- Long member on one side of a tracked mower's welded frame. Distances run back from its front end.
- Ends: a 40 × 40 mm box-section corner at 0, and a 40 mm square cross member at 1365.
- Crossing it level at mid-height: two pivot bushes, 30 mm outside, at 34 and 404. They carry a 160 kg deck between the two sides.
- Crossing it upright: a 14 mm sleeve for an M8 bolt at 1306.
- Underneath: 60 mm wide track supports centred on 378 and 812.
- On top: an actuator post at 1011, whose gusset runs out forward at 810.
- Worst load: the actuator pushes the post with 2500 N, back and 22° upward. It acts at 882, 356 above the rail's middle.
- Outdoors, wet. 600 a year.

The neighbours set a 40 mm square section 1365 mm long, so I use square tube, sawn to length and drilled in a jig.

The stalled actuator settles the wall and the steel. Where the gusset ends, the bare rail carries 2315 N × 356 mm − 944 N × 72 mm = 756 N m. With a 3 mm wall the section modulus is 4860 mm³, which gives 156 MPa. That is too close to the yield of S235 at the toe of a weld, where stress rises locally. S355 leaves more than twice the nominal stress.

Two 30 mm holes go through both side walls for the pivot bushes. A 14.2 mm hole goes through top and bottom for the bolt sleeve, so the bolt clamps on the sleeve and doesn't crush the tube. Both ends are square cuts, ready to butt and weld.

The part in CadQuery (millimetres):

```python
"""Side rail."""

import cadquery as cq

RAIL, RAIL_WALL, SIDE_RAIL_WALL, TUBE_R = 40, 2.5, 3, 4
RAIL_HOLE = 14.2
FRAME_FRONT = -773
FRAME_REAR = 767
CORNER = 135
PIVOT_Y = (-604, -234)
BUSH_D = 30
BOX_FOOT_Y = 668


def box_tube(w, h, length, wall=RAIL_WALL):
    """A length of rectangular tube, standing on z = 0."""
    outer = cq.Workplane("XY").rect(w, h).extrude(length).edges("|Z").fillet(TUBE_R)
    bore = (
        cq.Workplane("XY")
        .rect(w - 2 * wall, h - 2 * wall)
        .extrude(length)
        .edges("|Z")
        .fillet(TUBE_R - wall)
    )
    return outer.cut(bore)


def make_side_rail():
    start = FRAME_FRONT + CORNER
    pivots = (
        cq.Workplane("YZ")
        .pushPoints([(0, y - start) for y in PIVOT_Y])
        .circle(BUSH_D / 2)
        .extrude(RAIL, both=True)
    )
    box_foot = (
        cq.Workplane("XZ")
        .center(0, BOX_FOOT_Y - start)
        .circle(RAIL_HOLE / 2)
        .extrude(RAIL, both=True)
    )
    return (
        box_tube(RAIL, RAIL, FRAME_REAR - RAIL - start, SIDE_RAIL_WALL)
        .cut(pivots)
        .cut(box_foot)
    )


result = make_side_rail()
```
